Disinfectant mist leaves a chamber through a plug-in mast. The socket holds the mast upright and seals it.

Datum: the top of a 3 mm metal bridge, on the mast's axis.

- Mast: tube 50 × 2 mm with a tapered foot, pushed in by hand from above and standing on its end.
- Seal: an O-ring 50 × 2 mm round the mast.
- Bridge: a 56.4 mm hole, and four M4 nuts on a 72 mm circle.
- Chamber: its top lies 9 mm below the datum, with a 44 mm mouth. A foam ring on it, 63 mm outside and 8 mm thick, has to be squeezed to 6 mm.
- A cap above has a 61 mm opening, 44 mm over the datum.
- A 50 N push on the mast's head, 500 mm up, gives 25 N m.
- Constant wet mist of disinfectant.
- 300 a year.

Everything here is round and wet with disinfectant, so the socket is turned from PVC tube, which bears the liquid and needs no coating.

A pilot of 56 mm reaches 3 mm down, flush with the bridge's underside, and presses the foam ring to 6 mm. Above the bridge an 84 × 5 mm flange takes four screws. The body is 60 mm across, to pass the cap, and 52 mm high.

The bore is 50.4 mm down to a shoulder, where it narrows to 44 mm. The mast stands on that shoulder. Over 52 mm of depth the 0.4 mm of play lets its head move about 4 mm. At the flange, 25 N m on some 10,650 mm³ gives only 2.3 MPa.

The O-ring's groove is 53.2 mm across and leaves 1.6 mm for a 2 mm cord: 20% squeeze. It lies about 9 mm below the mouth, so the bore has centred the mast before its foot meets the ring.

The part in build123d (millimetres):

```python
"""Mast socket."""

import math
from build123d import *

CUT = Mode.SUBTRACT
CLEAR = {3: 3.4, 4: 4.5, 5: 5.5, 6: 6.6}  # ISO 273 medium
BRIDGE_T = 3
SOCKET_D, SOCKET_H, SOCKET_FLANGE_D, SOCKET_FLANGE_T, SOCKET_PCD, SOCKET_BORE = 60, 52, 84, 5, 72, 44
SOCKET_PILOT_D = 56
GROOVE_D, GROOVE_W, GROOVE_Z = 53.2, 2.65, 40  # O-ring 50 x 2
MAST_D = 50
SOCKET_PLAY = 0.4


def polar(r, angle, x=0, y=0):
    return x + r * math.cos(math.radians(angle)), y + r * math.sin(math.radians(angle))


def rod(d, z0, z1, mode=Mode.ADD):
    """A cylinder along z, at the current places."""
    with Locations((0, 0, (z0 + z1) / 2)):
        Cylinder(d / 2, abs(z1 - z0), mode=mode)


def bores(d, places, depth=16):
    """Holes square through a wall, at places that face out of it."""
    with Locations(*places):
        Cylinder(d / 2, depth, mode=CUT)


SOCKET_SCREWS = [polar(SOCKET_PCD / 2, a) for a in (45, 135, 225, 315)]

with BuildPart() as socket:
    rod(SOCKET_FLANGE_D, 0, SOCKET_FLANGE_T)
    rod(SOCKET_D, 0, SOCKET_H)
    rod(SOCKET_PILOT_D, -BRIDGE_T, 0)
    rod(SOCKET_BORE, -BRIDGE_T, SOCKET_H, CUT)
    rod(MAST_D + SOCKET_PLAY, 0, SOCKET_H, CUT)
    chamfer(socket.edges().filter_by(GeomType.CIRCLE).group_by(Axis.Z)[-1], 1)
    rod(GROOVE_D, GROOVE_Z, GROOVE_Z + GROOVE_W, CUT)
    bores(CLEAR[4], SOCKET_SCREWS)

result = socket.part
```
